This wall closes the back of a vacuum chamber at −95 kPa, and electrolyte may wet it. Measured from the middle of its outer face's lower edge (x right as seen from the front, z up), side walls meet it at x ±170 with M6 screws at z 13 and 74, and the floor with M6 at x ±45 and ±135. Those screws lie 7.5 mm inside the outer face, as does the middle of an 8 mm silicone cord. The lid lands on the rim at z 87 and must then squeeze the cord by 30%. Outside, M5 screws hold hinges at x ±140, z 39 and 53, and a trap at x −108 and −72, z 58.5; an M4 clip sits at x 114, z 8. A G1/8 elbow inside, at x −81, z 45, drains into the trap's 6 mm passage. We need 100 a year.

I ignore the floor's help and treat the wall as a beam between the side walls. Each millimetre of height then carries 0.095 × 340² / 8 = 1,370 N·mm, which in a 15 mm plate gives 37 MPa. That is about a seventh of the yield of 6061-T6. Plate milled on both faces gives flat joints, and anodising protects it from spills that are soon wiped off.

The rim groove is 5.6 mm deep, which leaves the cord 70% of its height. At 10.6 mm wide it has 59 mm² for a cord of 50 mm², so the rubber has somewhere to go, and 2.2 mm of rim stays on each side for the lid to land on. The groove runs out at both ends, to carry on in the side walls.

The outer threads are blind. The deepest drill stops about 2 mm short of the inner face, so no screw can leak. Only the drain goes through: G1/8 for 7 mm from inside, then a 6 mm bore.

The part in OpenSCAD (millimetres):

```openscad
// Rear wall.

$fn = 96;
eps = 0.01;

UP = [0, 0, 1];
RIGHT = [1, 0, 0];
BACK = [0, 1, 0];
FRONT = [0, -1, 0];
SIDES = [1, -1];  // right, left
PITCH = [[4, 0.7], [5, 0.8], [6, 1]];
G18 = [9.73, 0.907];
DRILL_POINT = 140;
WIDTH = 370;
DEPTH = 310;
WALL = 15;
WALL_H = 87;
FLOOR_T = 16;
FOOT_H = 10;
SKIRT_H = 96;
SKIRT_T = 2;
BASE_T = 2;  // the plate that closes the skirt from below
SKIRT_Z = FOOT_H + BASE_T;
INNER = WIDTH / 2 - WALL;
FLOOR_Z = SKIRT_Z + SKIRT_H + SKIRT_T;
DECK = FLOOR_Z + FLOOR_T;
RIM = DECK + WALL_H;
REAR_HOSE_X = 104;
WALL_SCREW_Z = [13, WALL_H - 13];
PLATE_THREAD = 12.5;
END_SCREW_X = [-135, -45, 45, 135];
GROOVE_W = 10.6;
GROOVE_DEPTH = 5.6;
GROOVE_R = 7;
HINGE_X = 140;
HINGE_DOWN = 6;
FORK_SCREW_Z = [-28, -42];
HINGE_Z = RIM - HINGE_DOWN;
CLIP_OFF = 6;
DRAIN_D = 6;
DRAIN_THREAD_L = 7;
TRAP_X = -90;
TRAP_Z = 137;
TRAP_PORT_Z = 34;
TRAP_SCREW_X = [-18, 18];
TRAP_SCREW_Z = 47.5;
RISER_D = 8;
RISER_CLIP_Z = 8;
RISER_CLIP_X = REAR_HOSE_X + CLIP_OFF + RISER_D / 2;
DIP_X = 9;
DRAIN_X = TRAP_X + DIP_X;  // over the dip tube
DRAIN_Z = TRAP_Z + TRAP_PORT_Z;

function tap_drill(d, pitch) = round((d - pitch) * 10) / 10;

// A place at a point, with its z along a way.
module facing(at, way) {
    translate(at)
        rotate([0, acos(way.z), atan2(way.y, way.x)])
            children();
}

module hole(d, depth) {
    translate([0, 0, -eps])
        cylinder(d = d, h = depth + eps);
}

// Blind hole that ends in the drill's point.
module drilled(d, depth, angle = DRILL_POINT) {
    rotate_extrude()
        polygon([
            [0, -eps],
            [d / 2, -eps],
            [d / 2, depth],
            [0, depth + d / 2 / tan(angle / 2)]
        ]);
}

// Blind thread, drilled three pitches deeper.
module tapped(at, way, d, depth) {
    pitch = lookup(d, PITCH);
    facing(at, way) {
        hole(d, depth);
        drilled(tap_drill(d, pitch), depth + 3 * pitch);
    }
}

// G1/8, with the drain's bore going on through.
module drain_port(at, way, thickness) {
    facing(at, way) {
        hole(G18[0], DRAIN_THREAD_L);
        drilled(tap_drill(G18[0], G18[1]), DRAIN_THREAD_L + 1.5);
        hole(DRAIN_D, thickness + eps);
    }
}

module rounded(w, h, r) {
    offset(r = r)
        square([w - 2 * r, h - 2 * r], center = true);
}

// The seal's groove, in a wall whose origin lies at x, y of the chamber.
module rim_groove(x, y) {
    translate([-x, DEPTH / 2 - y, WALL_H - GROOVE_DEPTH])
        linear_extrude(GROOVE_DEPTH + eps)
            difference() {
                rounded(WIDTH - WALL + GROOVE_W, DEPTH - WALL + GROOVE_W, GROOVE_R + GROOVE_W / 2);
                rounded(WIDTH - WALL - GROOVE_W, DEPTH - WALL - GROOVE_W, GROOVE_R - GROOVE_W / 2);
            }
}

// The wall with its end and bottom screws; its outer face is y = 0.
module end_plate() {
    difference() {
        translate([-INNER, -WALL, 0])
            cube([2 * INNER, WALL, WALL_H]);
        for (s = SIDES, z = WALL_SCREW_Z)
            tapped([s * INNER, -WALL / 2, z], -s * RIGHT, 6, 10.5);
        for (x = END_SCREW_X)
            tapped([x, -WALL / 2, 0], UP, 6, PLATE_THREAD);
    }
}

difference() {
    end_plate();
    rim_groove(0, DEPTH);
    for (s = SIDES, z = FORK_SCREW_Z)
        tapped([s * HINGE_X, 0, HINGE_Z - DECK + z], FRONT, 5, 9.5);
    for (x = TRAP_SCREW_X)
        tapped([TRAP_X + x, 0, TRAP_Z + TRAP_SCREW_Z - DECK], FRONT, 5, 9.5);
    tapped([RISER_CLIP_X, 0, RISER_CLIP_Z], FRONT, 4, 10.5);
    drain_port([DRAIN_X, -WALL, DRAIN_Z - DECK], BACK, WALL);
}
```
